A thin plastic cap closes the end of an actuator's aluminium tube, and the joint must keep out hose water (IP66). The cap has a seat 0.8 mm deep and 28.2 mm square about the rod axis, with corner radii of 10.1 mm on one diagonal and 4.1 mm on the other; in its middle lies the 25.6 mm flange of a rod bushing, as thick as the seat is deep. Only two M3 screws hold the cap, in the tight corners, 10.7 mm across and 10.7 mm up or down from the axis, so that it bows away from the tube between them; yearly need is 50,000. The tube's wall is 1.3 mm thick, and inside it much of the tube's end is open, beside the screws and in the wide corners. Each screw's port is slit open to the inside of the tube, and a nylon washer seals under each screw's head.

The cap can't press hard midway between its screws. A stiff gasket would only bow it further, so I use a soft nitrile of 40 Shore A and plenty of squeeze: 1.1 mm thick in a 0.8 mm seat, or 27 percent at the screws. What remains at the wide corners has to be tested.

Soft rubber needs somewhere to go. The bore is 26.4 mm, which leaves 0.4 mm all round the bushing's flange, and the outer rims are rounded at 0.4 mm. That isn't enough by itself: the gasket holds about 186 mm³ of rubber, and the seat has room for about 172 mm³ round the flange and the screws. The rest bulges into the open parts of the tube's end. The outline is 28.1 mm square and drops into the seat with 0.05 mm to spare on each side.

Two 3.2 mm holes let the screws through. Along the flat sides the ring is only 0.85 mm wide, so it is compression moulded in one piece. Between each screw hole and the bore it is thinner still, 0.33 mm. That web may tear in moulding or handling, but it seals nothing: the screw's port is open to the tube anyway, and the washer keeps water out of the hole.

CAD program (FreeCAD, mm):

```python
"""Cap gasket."""

import math

import FreeCAD as App
import Part
from FreeCAD import Vector

TUBE = 29
TUBE_TIGHT_R = 4.5
TUBE_WIDE_R = 10.5
TUBE_WALL = 1.3
PORT = 10.7
PORTS = [(-PORT, PORT), (PORT, -PORT)]
CAP_PROUD = 0.5
WASHER_BORE = 3.2
GASKET_T = 1.1
GASKET_R = 0.4
CAP_LIP = 0.9
GASKET_BORE = TUBE - 2 * TUBE_WALL  # leaves the gasket room to bulge toward the bushing


def tube_outline(inset):
    """A square with tight corners at the two screws and wide ones between them."""
    half = TUBE / 2 - inset
    arcs = []
    for i, (x, y) in enumerate([(1, 1), (-1, 1), (-1, -1), (1, -1)]):
        r = (TUBE_WIDE_R if x * y > 0 else TUBE_TIGHT_R) - inset
        circle = Part.Circle(Vector(x * (half - r), y * (half - r), 0), Vector(0, 0, 1), r)
        arcs.append(Part.ArcOfCircle(circle, i * math.pi / 2, (i + 1) * math.pi / 2))
    edges = []
    for i, arc in enumerate(arcs):
        edges.append(arc.toShape())
        edges.append(Part.LineSegment(arc.EndPoint, arcs[(i + 1) % 4].StartPoint).toShape())
    return Part.Face(Part.Wire(edges))


gasket = tube_outline(CAP_LIP - CAP_PROUD + 0.05).extrude(Vector(0, 0, GASKET_T))

# round the outer rim, top and bottom
rim = [e for e in gasket.Edges if abs(e.CenterOfMass.z - GASKET_T / 2) > GASKET_T / 4]
gasket = gasket.makeFillet(GASKET_R, rim)

bores = [Part.makeCylinder(GASKET_BORE / 2, GASKET_T + 2, Vector(0, 0, -1))]
for x, y in PORTS:
    bores.append(Part.makeCylinder(WASHER_BORE / 2, GASKET_T + 2, Vector(x, y, -1)))
gasket = gasket.cut(bores)

result = gasket
Part.show(result)
```
